The load deck of a warehouse robot needs a tidy edge at the rear, between the deck plate and the outer cover. Origin on the floor under the drive axle's middle, y to the rear.

- It sits on the rear cover's top edge, a plastic wall 3 mm thick that ends at z = 301.9.
- Its outside follows the cover: flat at y = 313, arched cheeks, then corners at (±229, 231).
- The deck plate's edge runs 13 mm inside that outline. The two must not touch, as the cover comes off for service.
- The side panels' rims end at y = 222. They are 11.5 mm wide, with their tops at z = 305, and should appear to run on.
- It carries no load of its own, but is seen from above and must match the cover's colour.
- 100 are needed each year.

Everything here lies in one plane, so I cut the rim flat from 3 mm ABS sheet on a router; a laser would melt the edge, and ABS gives off poisonous fumes under it, hydrogen cyanide among them. The rim needs no tool of its own, and if the cover is ABS too, the adhesive and paint suit both.

At 3 mm thick it reaches from z = 302 to 305 and lies level with the side rims, with 0.1 mm of glue beneath. It is 11.5 mm wide like them, which leaves 1.5 mm to the deck plate all the way round. The cover can then slide off to the rear without rubbing.

Both ends stop at y = 222.5, half a millimetre from the side rims. That puts the joints on the short straight pieces beside the corners, where a small step shows less than on the arch. The glued edge is dressed before painting, so the joint with the cover disappears.

The part in OpenSCAD (millimetres):

```openscad
// Tail rim.

$fn = 96;

WIDTH = 485;
NOSE_Y = 316;
NOSE_X = 93;
NOSE_BLEND = 70;
FLANK_X = 229;
CORNER_Y = 235;
CORNER_R = 8;
CHEEK_R = 800;
SKIRT_Z = 29;
WAIST_Z = 228;
DECK_Z = 305;
NOSE_TUCK = 19;    // at the skirt
CORNER_TUCK = 30;
WALL = 3;
RIM = 13;
RIM_END = 222;     // the panels meet in the hull's four corners
SEAM = 0.5;
DECK_GAP = 1.5;

function tuck(z) = pow((z - WAIST_Z) / (WAIST_Z - SKIRT_Z), 2);

// Points from one angle up to, but without, the other.
function arc(centre, r, from, to, steps = $fn / 2) = [
    for (i = [0 : steps - 1])
        let (t = from + (to - from) * i / steps)
        centre + r * [cos(t), sin(t)]
];

function angle(v) = atan2(v.y, v.x);

// The tail half of the hull's outline at a height, inset from its face.
module plan(z, inset = 0) {
    nose = [NOSE_X, NOSE_Y - NOSE_TUCK * tuck(z)];
    corner = [FLANK_X, CORNER_Y - CORNER_TUCK * tuck(z)];
    chord = corner - nose;
    centre = (nose + corner) / 2
        + [chord.y, -chord.x] / norm(chord) * sqrt(pow(CHEEK_R, 2) - pow(norm(chord), 2) / 4);

    r = CHEEK_R - inset;
    front = nose.y - inset;
    flank = FLANK_X - inset;

    // Blends tangent to the cheek and to the nose or the flank
    nose_r = NOSE_BLEND - inset;
    nose_y = front - nose_r;
    nose_c = [centre.x + sqrt(pow(r - nose_r, 2) - pow(nose_y - centre.y, 2)), nose_y];
    corner_r = max(CORNER_R - inset, 4);
    corner_x = flank - corner_r;
    corner_c = [corner_x, centre.y + sqrt(pow(r - corner_r, 2) - pow(corner_x - centre.x, 2))];

    a = angle(corner_c - centre);
    b = angle(nose_c - centre);
    side = concat(
        [[flank, 0]],
        arc(corner_c, corner_r, 0, a),
        arc(centre, r, a, b),
        arc(nose_c, nose_r, b, 90),
        [[nose_c.x, front]]
    );
    polygon(concat(side, [for (i = [len(side) - 1 : -1 : 0]) [-side[i].x, side[i].y]]));
}

translate([0, 0, DECK_Z - WALL])
    linear_extrude(WALL)
        intersection() {
            difference() {
                plan(DECK_Z - WALL / 2);
                plan(DECK_Z, RIM - DECK_GAP);
            }
            translate([-WIDTH / 2, RIM_END + SEAM])
                square([WIDTH, NOSE_Y]);
        }
```
